We need a support ring behind the shaft seal of a hydraulic wheel motor. The rubber seal fits a 35 mm shaft and a 50 mm bore. Oil at up to 140 bar presses on its inner side and would squeeze it out along the shaft. Beyond the seal the 50 mm bore ends in a flat shoulder, whose opening measures 42.8 mm at its edge. The ring lies between seal and shoulder and must never touch the shaft, which turns at up to 470 rpm. The bore can be cut deeper to suit a ring of up to 3 mm. It runs in mineral oil at −20 to 75 °C. We build 3,000 motors a year with one ring each.

The ring has to bridge the gap between shoulder and shaft without dishing. Its bore is 35.3 mm and its outside 49.9 mm. With 0.05 mm of play a side in the housing, it stays at least 0.1 mm off a centred shaft.

It overhangs the shoulder by 3.75 mm. Taken as a plain strip, 14 MPa × 3.75² / 2 over a section of 2² / 6 gives 148 MPa at 2 mm thick, which C45 carries easily. At 1 mm it would be about 591 MPa, and the ring would dish. The land on the shoulder is 3.55 mm wide, nearly as wide as the overhang, so the middle of the oil's push falls just on the land and the ring stays flat.

It is turned from tube, which wastes little steel on the hole, and tumbled so that no burr cuts the seal.

CAD program (build123d, mm):

```python
"""Backup washer."""

from build123d import *

SEAL_D = 50
WASHER_T = 2
JOURNAL_D = 35
WASHER = (JOURNAL_D + 0.3, SEAL_D - 0.1, WASHER_T)


def half_section(points):
    with BuildSketch(Plane.XZ) as section:
        with BuildLine():
            Polyline(points, close=True)
        make_face()
    return section.sketch


def band(inner_d, outer_d, z0, z1):
    return half_section([(inner_d / 2, z0), (outer_d / 2, z0), (outer_d / 2, z1), (inner_d / 2, z1)])


def plain_ring(inner_d, outer_d, width):
    with BuildPart() as ring:
        revolve(band(inner_d, outer_d, 0, width), Axis.Z)
    return ring.part


result = plain_ring(*WASHER)
```
